We need the front half of the round cover over a ball launcher's turning joint. Heights are above the table; x runs rearward from the turning axis.

The rear half meets it at x = 0 and is screwed to it at y ±65.5, height 182. Inside stands a fixed round plate, radius 66.5, height 174 to 177; the cover's upper part should locate on it. Above that turns a disc of radius 64 with its top at 199. A hand forcing the head can lift the disc with about 30 N, and the cover must hold it down. The turning neck begins at 208, its front 68 from the axis; further forward it overhangs from 218 up.

Below, the cover lies against a base whose top is at 140 and whose front is at x -19 to -21; from height 123 up, a bevel takes that front back to x -6. An opening in the middle of the front wall, 41 mm wide, reaches up to height 16.1. Two 4 mm pegs stand up from the base's bottom plate at x -10, y ±13, from height 13.5 to 17.5; that plate is fitted after the cover, from below. No screw may show from the front. 10,000 a year.

With no screws allowed in front, the foot has to hook in and the top has to be clamped from behind. A tongue 40 mm wide and 2.1 mm thick reaches into the base, and the pegs enter its two 4.2 mm holes from below when the bottom plate goes on. At height 182 two bosses take the rear half's screws.

The part is moulded ABS, 2.5 mm thick, and its cavity leaves forward, so the inner ribs all run in that direction. The tongue's two holes lie across it and need a slide from below. A ledge lies under the fixed plate and a rib closes round its rim; together they set the cover's height and centre. Two more ribs reach up to 2.6 mm over the turning disc; with their draft, the air there is 0.5 to 0.7 mm. They never rub in normal use, but catch the disc when someone lifts the head.

Outside, the column is 72 mm in radius at the top. Below, a slanted front runs back to the base's foot. The upper edge ends at 207 and rises to 217 in front of the neck's joint.

The model, in FreeCAD:

```python
"""Column front."""

import FreeCAD as App
import Part
from FreeCAD import Vector
from math import cos, radians, sin, tan

WALL = 2.5
RIB_DRAFT = 0.6
PILOT = 2.3
SOLE, ARCH, TOP = 2, 11, 140
BASE = [(SOLE, -21, 282, 90, 27), (71, -19.9, 278.5, 88, 27), (TOP, -18.8, 275, 84, 27)]
CROWN = [(-6, -75), (272, -82.5), (272, 82.5), (-6, 75)]  # flat of the top, inside its bevel
BEVEL = 0.75
TONGUE_Y, TONGUE_Z, TONGUE_PEGS, TONGUE_PEG_D = 20, ARCH + WALL + 0.2, [(-10, y) for y in (13, -13)], 4  # the column's foot reaches into the base
SEAM, LIP, LIP_Y = 207, 217, 38
COLUMN_R = 72
COLUMN = [(62.8, 26), (65, 64), (66.5, 100), (67.4, 135), (69, 157), (71.3, 180), (COLUMN_R, 200), (COLUMN_R, 220)]
CHIN_R = 53
CREASE, CREASE_R = [(37, 71.3, 214), (35, 71, 185), (29, 69, 154)], 25  # a soft valley each side of the lip; rows are angle from the front, radius, height
SHIELD_X, SHIELD_LEAN = -23.3, 0.322
COLUMN_JOIN_Y, COLUMN_JOIN_Z = 65.5, 182
SEAT = 3
PLATE_R = 66.5
PLATE_Z = 174
TABLE_Z = 196
TABLE_TOP = TABLE_Z + SEAT
X = Vector(1, 0, 0)
Z = Vector(0, 0, 1)


def polar(r, angle):
    return r * cos(radians(angle)), r * sin(radians(angle))


def outline(points, normal, grow=0):
    """A wire round the (corner, radius) pairs, counterclockwise about the normal, moved outward by grow."""
    ends, edges = [], []
    for k, (p, r) in enumerate(points):
        onward = points[(k + 1) % len(points)][0]
        before = (p - points[k - 1][0]).normalize().cross(normal)
        after = (onward - p).normalize().cross(normal)
        corner = (before + after) * (1 / (1 + before.dot(after)))
        if r:
            centre = p - corner * r
            start, end = centre + before * (r + grow), centre + after * (r + grow)
            middle = centre + (before + after).normalize() * (r + grow)
            ends.append((start, middle, end))
        else:
            spot = p + corner * grow
            ends.append((spot, None, spot))
    for k, (start, middle, end) in enumerate(ends):
        if middle is not None:
            edges.append(Part.Arc(start, middle, end).toShape())
        edges.append(Part.LineSegment(end, ends[(k + 1) % len(ends)][0]).toShape())
    return Part.Wire(edges)


def oblong(y0, y1, z0, z1):
    y0, y1 = sorted((y0, y1))
    return [(y0, z0), (y1, z0), (y1, z1), (y0, z1)]


def prism(x, corners, length, draft, r=0):
    """A profile of y and z drawn out from the plane at x, forward or back; with draft it narrows as it goes."""
    points = [(Vector(x, y, z), r) for y, z in corners]
    end = outline(points, X, -abs(length) * tan(radians(draft)))
    end.translate(X * length)
    return Part.makeLoft([outline(points, X), end], True, True)


def rod(at, way, d, length, draft=0):
    """A round post or hole; with draft it narrows as it goes."""
    if draft:
        return Part.makeCone(d / 2, d / 2 - length * tan(radians(draft)), length, at, way)
    return Part.makeCylinder(d / 2, length, at, way)


def long_pilot(at, way, depth):
    """A pilot hole that goes on past the screw to core out a tall boss."""
    return rod(at, way, PILOT + 0.1, depth, RIB_DRAFT)


def section(z, front, rear, half, r):
    """A level rounded rectangle of eight edges."""
    x, a, b, edges = (front + rear) / 2, (rear - front) / 2 - r, half - r, []
    for k, (i, j) in enumerate(((1, 1), (-1, 1), (-1, -1), (1, -1))):
        centre = Vector(x + i * a, j * b, z)
        start, middle, end = [centre + Vector(*polar(r, 90 * k + angle), 0) for angle in (0, 45, 90)]
        onward = Vector(x - j * a, i * b, z) + Vector(*polar(r, 90 * k + 90), 0)
        edges.append(Part.Arc(start, middle, end).toShape())
        edges.append(Part.LineSegment(end, onward).toShape())
    return Part.Wire(edges)


def tub(rows):
    return Part.makeLoft([section(*row) for row in rows], True, False, False, 8)


def roof():
    """The bevel round the base's top; it fades toward the rear."""
    depth = 200
    rims = []
    for h in (depth, 0):
        top = [(Vector(x, y, TOP - h), 26 if x > 0 else 18) for x, y in CROWN]
        rims.append(outline(top, Z, h * BEVEL + 0.01))
    return Part.makeLoft(rims, True, True)


def base_body():
    return tub([*BASE[:2], (TOP + 1, *BASE[2][1:])]).common(roof())


def column_round(by):
    spots = [Vector(r - by, 0, z) for r, z in COLUMN]
    side = Part.BSplineCurve()
    side.interpolate(Points=spots[:-1], InitialTangent=Vector(0.07, 0, 1), FinalTangent=Vector(0, 0, 1))
    rest = Part.makePolygon([
        *spots[-2:],
        Vector(0, 0, COLUMN[-1][1]),
        Vector(0, 0, ARCH + by),
        Vector(CHIN_R - by * 0.5, 0, ARCH + by),
        spots[0],
    ])
    return Part.Face(Part.Wire([side.toShape()] + rest.Edges)).revolve(Vector(0, 0, 0), Z, 360)


def column_front_body(by=0):
    """The front half of the column, flattened by the slanted shield."""
    shield = [(SHIELD_X + by * 1.05 - (z - ARCH) * SHIELD_LEAN, z) for z in (0, 230)]
    back = 1 if by else 0
    points = [Vector(x, 90, z) for x, z in [*shield, (back, 230), (back, 0), shield[0]]]
    return column_round(by).common(Part.Face(Part.makePolygon(points)).extrude(Vector(0, -180, 0)))


def lip_keep():
    """The column ends at the seam; at the front it rises in a lip."""
    x = 2
    lip = Part.BSplineCurve()
    lip.interpolate(
        Points=[Vector(x, -LIP_Y, SEAM), Vector(x, 0, LIP), Vector(x, LIP_Y, SEAM)],
        InitialTangent=Vector(0, 1, 0.3),
        FinalTangent=Vector(0, 1, -0.3),
    )
    corners = [(LIP_Y, SEAM), (90, SEAM), (90, 0), (-90, 0), (-90, SEAM), (-LIP_Y, SEAM)]
    rest = Part.makePolygon([Vector(x, y, z) for y, z in corners])
    return Part.Face(Part.Wire([lip.toShape()] + rest.Edges)).extrude(X * -90)


def column_rib(start, end):
    """The rib with which a column half closes on the yaw housing's rim."""
    rib = prism(start, oblong(-80, 80, PLATE_Z, PLATE_Z + 1.5 + abs(start) / 48), end - start, RIB_DRAFT)
    return rib.cut(rod(Vector(0, 0, PLATE_Z - 1), Z, 2 * PLATE_R, 6))


def tongue_holes():
    return [rod(Vector(x, y, TONGUE_Z + 3), -Z, TONGUE_PEG_D + 0.2, 4) for x, y in TONGUE_PEGS]


column = column_front_body().cut(column_front_body(WALL))
for s in (1, -1):
    rings = []
    for angle, r, z in CREASE:
        centre = Vector(*polar(r + CREASE_R, 180 + s * angle), z)
        # the circle starts at the front, which keeps the seam out of the column
        rings.append(Part.Wire([Part.makeCircle(CREASE_R, centre, Z).rotated(centre, Z, 180)]))
    column = column.cut(Part.makeLoft(rings, True, False, False, 8))

inside = column_rib(-72, 0)
ribs = []
for s in (1, -1):
    ribs.append(prism(0, oblong(s * (COLUMN_JOIN_Y - 3.2), s * 80, COLUMN_JOIN_Z - 3.2, COLUMN_JOIN_Z + 3.2), -30, -RIB_DRAFT, 2.9))
    ribs.append(prism(-40, oblong(s * 61, s * 75, TABLE_TOP + 0.3, TABLE_TOP + 2.8), 40, RIB_DRAFT))  # keeps the turntable down
ribs.append(prism(-72, oblong(-45, 45, PLATE_Z - 2.2, PLATE_Z + 0.1), 16, RIB_DRAFT))  # ledge under the yaw housing
inside = inside.multiFuse(ribs).common(column_front_body(WALL / 2))

column = column.fuse(inside)
column = column.common(lip_keep())
column = column.cut(base_body())
column = column.fuse(prism(SHIELD_X, oblong(-TONGUE_Y, TONGUE_Y, TONGUE_Z, TONGUE_Z + 2.1), 19, RIB_DRAFT))  # the bottom plate's pegs hold it
for hole in tongue_holes():
    column = column.cut(hole)
for s in (1, -1):
    at = Vector(0, s * COLUMN_JOIN_Y, COLUMN_JOIN_Z)
    column = column.cut(long_pilot(at, -X, 14)).cut(rod(at, -X, 5.1, 1))

result = column.removeSplitter()
Part.show(result)
```
